Beside a vertical ball screw in a robot head, 5 mm motor leads hang close to a bridge, 38 mm wide and centred on the screw, that runs up and down at 1 m/s; this part keeps the leads on one side out of its way, and an identical one serves the other side, so 400 are needed a year. It stands on a flat ring 38 mm across, round the screw, where M3 screws sit on a 30 mm circle at 45° to the bridge's width and a 22 mm rubber sleeve rises from the middle. From that ring's face, the bridge comes down to 64 mm and the leads arrive at heights up to 90 mm, their centres 26.5 mm from the screw's axis.

A wall is needed between 19 mm, where the bridge ends, and 24 mm, where the leads begin. An angle of 1.52 mm 5052-H32 sheet fits: laser-cut, with one bend.

The wall stands from 21.5 to 23 mm off the axis. That leaves 2.5 mm to the bridge and 1 mm to the leads. It is 38 mm wide and 100 mm high, so it ends above the highest lead and covers the bridge's lowest position. The top corners have a 6 mm radius, and tumbling rounds the edges that the leads pass.

The foot starts 6.5 mm from the axis, so a second guard turned by 180° fits on the same ring. A 23 mm arc cut from it clears the rubber sleeve by 0.5 mm. Two 3.4 mm holes use the ring's own screws, so the guard needs no threads of its own.

The part in CadQuery (millimetres):

```python
"""Lead guard. Its foot lies on the flat ring's face, z = 0; the ball screw's axis is the z axis."""

import cadquery as cq

CLEAR = {3: 3.4, 4: 4.5, 5: 5.5, 6: 6.6}
SHEET_T = 1.52
Z_RETAINER_PCD = 30
GUARD_X, GUARD_FOOT, GUARD_W, GUARD_H = 23, 6.5, 38, 100  # a wall each side of the bridge's way keeps the leads out
DAMPER_D = 22

t = SHEET_T

# foot, bend of inner radius one thickness, and wall
part = (
    cq.Workplane("XZ")
    .moveTo(GUARD_FOOT, 0)
    .lineTo(GUARD_X - 2 * t, 0)
    .tangentArcPoint((GUARD_X, 2 * t), relative=False)
    .lineTo(GUARD_X, GUARD_H)
    .lineTo(GUARD_X - t, GUARD_H)
    .lineTo(GUARD_X - t, 2 * t)
    .tangentArcPoint((GUARD_X - 2 * t, t), relative=False)
    .lineTo(GUARD_FOOT, t)
    .close()
    .extrude(GUARD_W / 2, both=True)
    .edges("|X and >Z")
    .fillet(6)
)

# room for the damper, and the retainer's screw holes
part = part.cut(cq.Workplane("XY").circle((DAMPER_D + 1) / 2).extrude(t))
part = part.cut(
    cq.Workplane("XY")
    .polarArray(Z_RETAINER_PCD / 2, -45, 90, 2)
    .circle(CLEAR[3] / 2)
    .extrude(t)
)

result = part
```
